- A floor inside a boat's hull that carries two batteries, or in another room a rack of electronics.
- Datum: the centre of the top face.
- Support: a 4 mm frame under one end and a bulkhead at the other, 494 mm apart. The frame's opening is 371 mm wide at floor level and 404 mm wide 5 mm higher.
- Batteries: two, each 173 x 306 mm and 11.5 kg, side by side with 1 mm between. Stops and rubber take 12.5 mm beyond them on each side.
- Two cross bars, 330 x 20 mm, are welded on 167.5 mm fore and aft of the load's middle, which lies 2 to 4 mm from the tray's centre toward the bulkhead.
- A bilge sensor with an M10 thread sits 50 mm to one side and 215 mm toward the bulkhead. Without it, the hole drains the floor.
- Load: 5 g in a slam, upright or upside down.
- Damp, salty air.
- Two a year.

Two batteries at 5 g weigh 23 x 9.81 x 5 = 1130 N. Spread over their own 306 mm in the middle of a 494 mm span, that bends the tray with 96 N m. A flat 4 mm sheet, 380 mm wide, would see 95 MPa, more than the 65 MPa or so at which welded 5052 yields. With both sides turned up to 34 mm the section grows to 2690 mm³ and the stress falls to 36 MPa.

So the tray is a channel of 4 mm 5052-H32, laser cut and bent twice at a 5 mm inside radius. It is 500 mm long, enough to lie on the frame and butt on the bulkhead for welding.

Its width comes from the load: 347 mm of batteries, 25 mm of stops and rubber, and 8 mm of sheet make 380 mm. The flat between the bends is 362 mm, so it lies within the 371 mm of the frame's opening. The raised sides also give the stops a wall to be welded to. One hole, tapped M10, takes the sensor or drains the floor.

CAD program (CadQuery, mm):

```python
"""Tray. Made with its sides down, and set in the hull the other way up: z = 0 is then its underside, 4 mm below the brief's datum."""

import cadquery as cq

SKIN = 4
BEND_R = 5
BATTERY = (173, 306, 210)
BATTERY_X = BATTERY[0] / 2 + 0.5
PACKER_SET = 4.5
POCKET = (BATTERY_X + BATTERY[0] / 2 + PACKER_SET, BATTERY[1] / 2 + PACKER_SET)
BATTERY_STOP = (8, 20, 280)
TRAY = (2 * (POCKET[0] + BATTERY_STOP[0] + SKIN), 500, 34)
BILGE_AT = (50, 215)


def block(width, height, radius):
    """A full-length block standing on the tray's rim, its two long top edges rounded."""
    return (
        cq.Workplane("XY", origin=(0, 0, -TRAY[2]))
        .box(width, TRAY[1], height, centered=(True, True, False))
        .edges("|Y and >Z")
        .fillet(radius)
    )


result = (
    block(TRAY[0], TRAY[2], BEND_R + SKIN)
    .cut(block(TRAY[0] - 2 * SKIN, TRAY[2] - SKIN, BEND_R))
    .faces(">Z")
    .workplane(origin=(0, 0, 0))
    .pushPoints([(-BILGE_AT[0], BILGE_AT[1])])
    .hole(10, SKIN)  # drain, tapped for the bilge sensor
)
```
